To keep a robot from driving down stairs, an infrared sensor looks at the floor ahead. It needs a bracket under a shelf's front edge.

Datum: the rear face of the shelf's upright flange, on the sensor's centre line, at the height of the flange's holes.

- Flange: 3 mm thick, two 4.5 mm holes 16 mm apart, reachable only from the front. Its lower edge is 12 mm below the holes.
- Sensor: 28 x 14 mm, 12 mm deep, 8 grams, with two M3 threads in its back, 20 mm apart.
- The middle of the sensor's face lies 1 mm ahead of the datum and 48 mm below it, and looks forward and down at 45 degrees.
- The angle must survive vibration and handling.
- Indoors, damp air.
- Two in each robot: 3,000 a year.

The job is to hold an angle, so one bend between two flat legs does it. The bracket is laser cut from 2 mm DC01 steel, bent by 45 degrees, tumbled and zinc plated against damp. For a sensor of 8 grams, 2 mm is stiff enough to survive handling.

It is 32 mm wide, just more than the sensor. The upright leg is 40 mm long and lies flat on the back of the flange. The lower leg slopes down to the rear and carries the sensor under it, with two 3.4 mm holes for M3 screws from above.

The flange can be reached only from the front, so two M4 nuts are pressed into the upright leg. The fitter holds the bracket up and drives both screws without a spanner behind. Two screws side by side also keep it from turning.

The bend is the one dimension that aims the beam, so no other fold comes between flange and sensor.

The model, in build123d:

```python
"""Drop bracket. Hangs behind the shelf's front flange, and tilts its sensor forward.

Drawn in the robot's coordinates, but on its middle plane: the two brackets sit 85 mm to either side of it.
The robot drives toward -y, with z up, and the brief's datum lies at (0, -239, 302) here.
"""

import math
from build123d import *

FAR = 800  # beyond the product
T, BEND_R = 3, 3.5  # sheet of the frame and its inside bend radius
THIN, THIN_R = 2, 2  # sheet of small brackets
CHASSIS_Z = 160  # underside
DECK_TOP = CHASSIS_Z + T
POST_W = 25
POST_X = 220.5
POST_YS = (-100, 140)
POST_OUT = POST_X + POST_W / 2
SHELF_Z, SHELF_FRONT, SHELF_REAR = 319, -242, 240
SHELF_TOP = SHELF_Z + T
TOP_FRONT = -203
TOP_REAR = 232
COVER_SEATS = [(x, y, z) for x in (-140, 140) for y, z in ((SHELF_REAR, SHELF_Z - 17), (TOP_REAR, 578))]
DOCK_Y, DOCK_Z = 254, 215  # the wells in the rear cover that hold the dock's contacts and ports
DRAIN_PORT = (-110, DOCK_Y, DOCK_Z)


def mirrored(points):
    return [(-x, y, z) for x, y, z in points]


X, Y, Z = Vector(1, 0, 0), Vector(0, 1, 0), Vector(0, 0, 1)


def facing(at, way):
    """The plane at a point that faces that way; its x lies level."""
    way = Vector(way)
    return Plane(Vector(at), X if abs(way.X) < 0.9 else Y, way)


def rod(at, way, d, length, draft=0):
    """A cylinder from a point along a way; with draft it widens as it goes."""
    if draft:
        return Solid.make_cone(d / 2, d / 2 + length * math.tan(math.radians(draft)), length, facing(at, way))
    return Solid.make_cylinder(d / 2, length, facing(at, way))


def outline(points, plane=Plane.XY):
    """A face through (u, v) corners; (u, v, r) is rounded."""
    with BuildSketch(plane) as sketch:
        Polygon(*[p[:2] for p in points], align=None)
        for u, v, r in (p for p in points if len(p) == 3):
            fillet(sketch.vertices().sort_by_distance((u, v, 0))[0], r)
    return sketch.sketch.face()


def across(points, x0=-FAR, x1=FAR):
    """The prism along x of a (y, z) outline."""
    return Solid.extrude(outline(points, Plane.YZ.offset(x0)), X * (x1 - x0))


def holes(points, way, d, depth=T):
    """Bores from the points along a way."""
    return [rod(Vector(at) - Vector(way), way, d, depth + 2) for at in points]


def grid(xs, ys, z, at=(0, 0)):
    return [(at[0] + x, at[1] + y, z) for x in xs for y in ys]


def pair(size):
    """Both ends of a size that lies about zero."""
    return -size / 2, size / 2


def strip(line, t=T, r=BEND_R):
    """The corners of a bent sheet's section: one face follows the line, the thickness lies to its left."""
    points = [Vector(p) for p in line]
    ways = [(b - a).normalized() for a, b in zip(points, points[1:])]
    near, far = [], []
    for p, a, b in zip(points, [ways[0], *ways], [*ways, ways[-1]]):
        q = p + Z.cross(a + b) * (t / (1 + a.dot(b)))
        turn = a.cross(b).Z
        radii = ((), ()) if abs(turn) < 1e-6 else ((r + t,), (r,)) if turn > 0 else ((r,), (r + t,))
        near.append((p.X, p.Y, *radii[0]))
        far.append((q.X, q.Y, *radii[1]))
    return near + far[::-1]


STAY_PIVOT = (123, -37)
STAY_SEAT = -20
STAY_SCREWS = [(s * x, STAY_PIVOT[0] + y, STAY_SEAT) for s in (1, -1) for x in (186, 204) for y in pair(18)]
M3 = 3.4
CLINCH = {4: (5.4, 7.9), 5: (6.4, 8.7)}  # self-clinching nuts: hole, body
TYRE_D = 140
AXLE_Z = TYRE_D / 2
STOP_ARM = 32
CHEEK_T = 4
HANGER_HOLES = grid(pair(22), (0, STOP_ARM), 0)
HAT_HOLES = grid(pair(176), pair(48), 0)
BRUSH_HOLES = grid(pair(24), [44], 0)
DROP_H = 12
DROP_PITCH = 20
DROP_TILT = 45
DROP_Y = -240
DROP_Z = 254
DROP_UP = Vector(0, math.sin(math.radians(DROP_TILT)), math.cos(math.radians(DROP_TILT)))  # from a front sensor's face to its back
DROP_BACK = Vector(0, DROP_Y, DROP_Z) + DROP_UP * DROP_H
DROP_BRACKET_HOLES = grid(pair(16), [SHELF_FRONT + T], SHELF_Z - 17)
BATTERY_W = 260
BATTERY_Y = 17
STRAP_HOLES = grid(pair(BATTERY_W + 30), pair(26), DECK_TOP, (0, BATTERY_Y))
FILTER_AT = (180, 162)
PUMP_AT = (-30, -148)
VALVE_AT = (60, -148)
DRAIN_AT = (DRAIN_PORT[0], 170)
WATER_PARTS = {"Water filter": FILTER_AT, "Pump": PUMP_AT, "Water valve": VALVE_AT}
WATER_HOLES = [p for at in WATER_PARTS.values() for p in grid([0], pair(54), DECK_TOP, at)] + grid(pair(64), [0], DECK_TOP, DRAIN_AT)
POD_HOLES = grid(pair(30), [-226], DECK_TOP)
LIDAR_HANGER_HOLES = grid(pair(30), [-172], SHELF_TOP)
SHELF_BOLTS = [(POST_OUT, y, z) for y in POST_YS for z in (SHELF_Z - 17, SHELF_Z - 37)]
BROW_HOLES = [(x, TOP_FRONT, 573) for x in pair(40)]


def moved(points, x=0, y=0, z=0):
    return [(p[0] + x, p[1] + y, p[2] + z) for p in points]


NUTS = {"Chassis": [(5, STRAP_HOLES, -Z, T), (4, WATER_HOLES + POD_HOLES, -Z, T)],
        "Shelf": [(4, COVER_SEATS[::2], -Y, T), (5, moved(SHELF_BOLTS, -POST_W), -X, T), (5, mirrored(moved(SHELF_BOLTS, -POST_W)), X, T)],
        "Top frame": [(4, BROW_HOLES, Y, T), (4, COVER_SEATS[1::2], -Y, T)],
        "Wheel cheek": [(5, moved(HANGER_HOLES[2:], 0, -STOP_ARM / 2, CHASSIS_Z - AXLE_Z), -Z, CHEEK_T)],
        "Link hat": [(5, moved(HAT_HOLES, z=CHASSIS_Z), -Z, T)],
        "Brush hanger": [(5, moved(BRUSH_HOLES, z=CHASSIS_Z), -Z, T)],
        "Drop bracket": [(4, DROP_BRACKET_HOLES, Y, THIN)],
        "Stay bracket": [(4, moved(STAY_SCREWS[:4], y=-STAY_PIVOT[0]), -Z, THIN)],
        "Lidar hanger": [(4, moved(LIDAR_HANGER_HOLES, z=-T), -Z, THIN)]}


def nut_holes(name):
    return [bore for d, points, way, t in NUTS[name] for bore in holes(points, way, CLINCH[d][0], t)]


ROLLER_L = 400
ROLLER_YS = (-83, 32)
HOOD_L = ROLLER_L + 10
PLATE_T = 4
DRIVE_X = -HOOD_L / 2  # the drive plate's inner face; the pieces of a drive are built along z from there
COVER_OUTLINE = (sum(ROLLER_YS) / 2, 91, 163, 110)
COVER_EARS = [(COVER_OUTLINE[0] + y, 112) for y in pair(COVER_OUTLINE[2] + 16)]
NUTS["Drive plate"] = [(4, [(DRIVE_X - PLATE_T, *p) for p in COVER_EARS], X, PLATE_T)]

down, (_, y, z) = DROP_UP.cross(X), DROP_BRACKET_HOLES[0]
tip, knee = DROP_BACK + down * 7, DROP_BACK + down * ((y - DROP_BACK.Y) / down.Y)
with BuildPart() as bracket:
    add(across(strip([(y, z + 8), (y, knee.Z), (tip.Y, tip.Z)], THIN, THIN_R), *pair(32)))
    add(holes([DROP_BACK + X * x for x in pair(DROP_PITCH)], DROP_UP, M3, THIN) + nut_holes("Drop bracket"), mode=Mode.SUBTRACT)

result = bracket.part
```
